This part carries a piston's 12 mm stroke up to three gripper jaws at 0, 120 and 240°, pushing them out and pulling them in; heights run from the floor of its moving head when down. Each jaw has a T-slot 18.4 wide and 5 thick, with a 9 mm opening between 5 mm lips, sloping down and outwards at 50°, its outer wall 24 mm from the axis at height 14, its foot at 3. The housing leaves arms of space 20 wide and 41 long, lands 20.04 from the axis between them, a floor at −0.5 and a ceiling at 26.5. Below, it passes a seal and a 16 mm bush from −5.3 to −13.3 and ends at −30.5 in a 16 mm socket of the piston, clamped by an M8 screw. One jaw may take the whole 3,860 N pull; 400 a year.

Head and rod are one piece of 16MnCr5, so no joint lies between the hooks and the guide. The rod is turned, the arms and hub milled, and the hooks cut on an angle plate. It is then case-hardened and ground, because hooks, flats and rod all slide.

The head is 14 high, which leaves 0.5 mm at both ends of the stroke. Each arm ends in a T-head 18 wide and 4.97 thick on an 8.6 neck. If one jaw takes it all, the force square to the slope is 3,860 / cos 50 = 6,000 N. Half of that, 2.45 mm from the neck, bends 12 mm of engaged hook to about 150 MPa.

Three flats on the hub, 20 mm from the axis, take side load at the hooks' own height, so the rod and its bush don't carry it alone. The rod is 15.94 across, with a grinding relief under the head and a chamfered end that spares the seal.

The model, in build123d:

```python
"""Wedge."""

import math
from build123d import *

M8 = (8, 1.25, 6.8)
DRILL_POINT = 118
PITCHES_PAST_TAP = 3
MOUTH = 0.3  # chamfer on tapped and reamed holes
EDGE = 0.3  # broken edges
LEAD = 0.5  # chamfer round the underside of the head
SEAL_LEAD, SEAL_LEAD_RISE = 1, 0.45  # length and rise of the chamfer on the rod's end, which spares the seal
JAWS = 3
JAW_ANGLES = [k * 360 / JAWS for k in range(JAWS)]
BETWEEN_JAWS = 180 / JAWS
STROKE = 12  # of the piston
SLOPE = 50  # of the hooks, from the jaws' line of travel
END_GAP = 0.5  # over and under the wedge at the ends of its stroke
BODY_H = 75
ROOF_Z = 35
ROD_D = 16
ROD_PLAY = 0.06
CAP_RECESS_DEPTH = 3.7
CAP_FLANGE_T = 3.5
CAP_T = 7.3
CAP_Z = CAP_RECESS_DEPTH - CAP_FLANGE_T
PISTON_Z = CAP_Z + CAP_T
PISTON_H = ROOF_Z - STROKE - PISTON_Z
ROD_SOCKET_DEPTH = 5
WEDGE_H, ARM_L, ARM_W, ARM_FILLET, ARM_CORNER = 14, 34, 18, 6.5, 1
HUB_R = 24  # to the corners of the hexagon between the arms
GUIDE_R, GUIDE_CHAMFER = 20, 2  # three ground flats on the hub slide on the body's three lands
WEDGE_Z = BODY_H - END_GAP - STROKE - WEDGE_H
ROD_L = WEDGE_Z - (PISTON_Z + PISTON_H - ROD_SOCKET_DEPTH)
ROD_THREAD_DEPTH, ROD_RELIEF_D, ROD_RELIEF_W = 14, 15.4, 1.5
HOOK_TOP_X = 24  # where the pushing face meets the wedge's top
HOOK_T, HOOK_PLAY, HOOK_NECK_W = 5, 0.03, 8.6
HOOK_LIP_T = 5
HOOK_LIP_GAP = 0.3
HOOK_LEAD = 0.7  # taken off each sharp end of a hook's face, which leaves a lead-in
RELIEF_W = 4
RELIEF_DEPTH = 1.5
RELIEF_ROOT = 0.5
PULL_TOP_X = HOOK_TOP_X - HOOK_T / math.sin(math.radians(SLOPE))  # where the pulling faces meet the wedge's top
HEAD_RELIEF_AT = (PULL_TOP_X + HOOK_LEAD - RELIEF_W / 2, HOOK_NECK_W / 2 + RELIEF_W / 4)
OUTWARD = (Align.MIN, Align.CENTER)


def point_length(d):
    return d / 2 / math.tan(math.radians(DRILL_POINT / 2))


def tap_drill_depth(thread, depth):
    return depth + PITCHES_PAST_TAP * thread[1]


def half_section(points):
    """Half of a turned section, from (diameter, z) corners."""
    with BuildSketch(Plane.XZ) as section:
        with BuildLine():
            Polyline([(d / 2, z) for d, z in points], close=True)
        make_face()
    return section.sketch


def blind_hole(d, depth, drill_d, drill_depth, mouth=MOUTH):
    """A tapped, reamed or ground hole down from z = 0, with its chamfer and the end of its drilling."""
    with BuildPart() as hole:
        revolve(half_section([(0, 0), (d + 2 * mouth, 0), (d, -mouth), (d, -depth), (drill_d, -depth), (drill_d, -drill_depth),
                              (0, -drill_depth - point_length(drill_d))]), Axis.Z)
    return hole.part


def tapped_hole(thread, depth, mouth=MOUTH):
    return blind_hole(thread[0], depth, thread[2], tap_drill_depth(thread, depth), mouth)


def relief(outline, depth):
    """A recess down from z = 0, with a round root against cracks in the quench."""
    with BuildPart() as recess:
        extrude(outline, amount=-depth)
        fillet(recess.edges().group_by(Axis.Z)[0], RELIEF_ROOT)
    return recess.part


def hook_plane(x, z):
    """Square to a hook's slope at a point of its pushing face; its y points out of the wedge."""
    return Plane(origin=(x, 0, z), x_dir=(0, 1, 0), z_dir=(math.cos(math.radians(SLOPE)), 0, -math.sin(math.radians(SLOPE))))


rod_thread, rod_d = tapped_hole(M8, ROD_THREAD_DEPTH), ROD_D - ROD_PLAY
head_relief = relief(SlotOverall(ARM_W, RELIEF_W, rotation=90), RELIEF_DEPTH)
relief_x, relief_y = HEAD_RELIEF_AT
with BuildPart() as wedge:
    # three arms on a hub with three guiding flats, led in all round the underside
    with BuildSketch() as star:
        with PolarLocations(0, JAWS):
            Rectangle(ARM_L, ARM_W, align=OUTWARD)
        chamfer(star.vertices().sort_by_distance((0, 0, 0))[-2 * JAWS:], ARM_CORNER)
        RegularPolygon(HUB_R, 2 * JAWS)
        fillet(star.vertices().sort_by_distance((0, 0, 0))[:2 * JAWS], ARM_FILLET)
        with PolarLocations(GUIDE_R, JAWS, BETWEEN_JAWS):
            Rectangle(HUB_R, ARM_W, align=OUTWARD, mode=Mode.SUBTRACT)
    extrude(amount=WEDGE_H)
    chamfer(wedge.edges().group_by(Axis.Z)[0], LEAD)
    # lead-ins at the upper ends of the flats and of the pulling faces
    for angle in JAW_ANGLES:
        with BuildSketch(Plane.XZ.rotated((0, 0, angle + BETWEEN_JAWS))):
            Polygon((GUIDE_R - GUIDE_CHAMFER, WEDGE_H), (GUIDE_R, WEDGE_H - GUIDE_CHAMFER), (GUIDE_R, WEDGE_H), align=None)
        extrude(amount=ARM_W / 2, both=True, mode=Mode.SUBTRACT)
    with PolarLocations(relief_x, JAWS), Locations((0, 0, WEDGE_H)), GridLocations(0, 2 * relief_y + ARM_W - RELIEF_W, 1, 2):
        add(head_relief, mode=Mode.SUBTRACT)
    # on each arm the sloping face, a groove a side for the jaw's lips, room for its cheeks, and four broken edges
    for angle in JAW_ANGLES:
        with BuildSketch(Rot(Z=angle) * hook_plane(HOOK_TOP_X, WEDGE_H).location):
            with Locations((0, -HOOK_PLAY / 2)):
                Rectangle(2 * ARM_W, WEDGE_H, align=(Align.CENTER, Align.MIN))
            with Locations((0, -HOOK_T + HOOK_PLAY / 2)), GridLocations(HOOK_NECK_W + ARM_W, 0, 2, 1):
                Rectangle(ARM_W, HOOK_LIP_T + HOOK_LIP_GAP, align=(Align.CENTER, Align.MAX))
            with GridLocations(2 * ARM_W, 0, 2, 1):
                Rectangle(ARM_W, HOOK_T, align=(Align.CENTER, Align.MAX))
            with Locations((0, -HOOK_T / 2)), GridLocations(ARM_W, HOOK_T - HOOK_PLAY, 2, 2):
                RegularPolygon(EDGE, 4)
        extrude(amount=ARM_L, both=True, mode=Mode.SUBTRACT)
    # rod, with a grinding relief under the head
    revolve(half_section([(0, 0), (ROD_RELIEF_D, 0), (ROD_RELIEF_D, -ROD_RELIEF_W), (rod_d, -ROD_RELIEF_W), (rod_d, SEAL_LEAD - ROD_L),
                          (rod_d - 2 * SEAL_LEAD_RISE, -ROD_L), (0, -ROD_L)]), Axis.Z)
    with Locations((0, 0, -ROD_L)):
        add(rod_thread, rotation=(180, 0, 0), mode=Mode.SUBTRACT)

result = wedge.part
```
